- It closes one end of a robot's control cabinet, lets the cables out and lets the cooling air through.
- Datum: the outer face of the cabinet's rear wall, and mid-height.
- The cabinet's folded shell is 265 mm deep and 424 mm high, with outer bends of 3.8 mm radius.
- Eight cables leave together toward a cable chain, centred 64.1 mm from the rear and 99.7 mm above mid-height. They pass through a rubber grommet made for a 66 × 30 mm window with 6 mm corners in a 2 mm panel. It leaves 61 × 25 mm clear, and the thickest cable is 11 mm.
- A 92 mm fan sits in the opposite end wall, 130 mm from the rear and 125 mm above mid-height.
- Three braking resistors stand on the floor near this end.
- Fingers must not get in.
- 120 a year.

The wall is a flat sheet welded onto the shell's end. I take 1.9 mm DC01, which suits the grommet's 2 mm groove, and cut everything in one pass on the laser. The outline is 265 × 424 mm with corners of 3.8 mm radius, so it follows the shell's bends and leaves no sharp tips.

The cable window is 66 × 30 mm, exactly in line with the chain's start, so the cables run straight out. The grommet alone would let a finger in: with the cables lying on its lower edge, at least 25 − 11 = 14 mm stays open above them, and a finger needs only about 12 mm. So I ask the cabinet's designer for a rubber plug of 61 × 25 mm in the grommet, split into an upper and a lower half that are notched for the eight cables, with a 3 mm lip on both sides of the grommet to hold it. With the four thin cables in two pairs, one above the other, the cables take 3 × 9 + 11 + 2 × 6 = 50 of the 61 mm, so there is room for rubber between them. The window keeps the size that the grommet needs. Until the plug is in, a finger can still get through.

The fan is high on the other end wall, so I put the vents low here, centred 62.5 mm below mid-height. Air then crosses the cabinet diagonally and leaves above the resistors. Seven slots of 60 × 5 mm at 10 mm pitch give about 2,060 mm² of opening. At 5 mm they are too narrow for a finger, and the 5 mm bars between them keep the sheet stiff enough to weld and coat.

CAD program (build123d, mm):

```python
"""Cable wall."""

from build123d import *

SHEET = 1.9
PANEL = 2.66
PED_W = 240
PAD_BAR = 15.875
TUB_INLET = (66, 30, 6)
WIDE_CHAIN = (56, 28, 68, 30)
CHAIN_SOLE = 2
TRAVERSE_CHAIN_Y = 200
TRAY_Z = 418
CAB_AT = (625, PED_W / 2 + PAD_BAR, 337)
CAB_D = 265
CAB_H = 424
FAN_AT = (130, 125)
VENT = (60, 5)
VENT_PITCH = 10
WIDE_SOLE = WIDE_CHAIN[1] / 2 + CHAIN_SOLE
CHAIN_LOW = TRAY_Z + PANEL + WIDE_SOLE


def cabinet_end(vents):
    with BuildPart() as end:
        with BuildSketch(Plane.YZ):
            with Locations((CAB_D / 2, 0)):
                RectangleRounded(CAB_D, CAB_H, 2 * SHEET)
            with Locations(vents):
                with GridLocations(0, VENT_PITCH, 1, 7):
                    SlotOverall(*VENT, mode=Mode.SUBTRACT)
        extrude(amount=SHEET)
    return end.part


with BuildPart() as end:
    add(cabinet_end((FAN_AT[0], -FAN_AT[1] / 2)))
    with BuildSketch(Plane.YZ):
        with Locations((TRAVERSE_CHAIN_Y - CAB_AT[1], CHAIN_LOW - CAB_AT[2])):
            RectangleRounded(*TUB_INLET)  # for the grommet, which needs a split plug to keep fingers out
    extrude(amount=SHEET, mode=Mode.SUBTRACT)

result = end.part
```
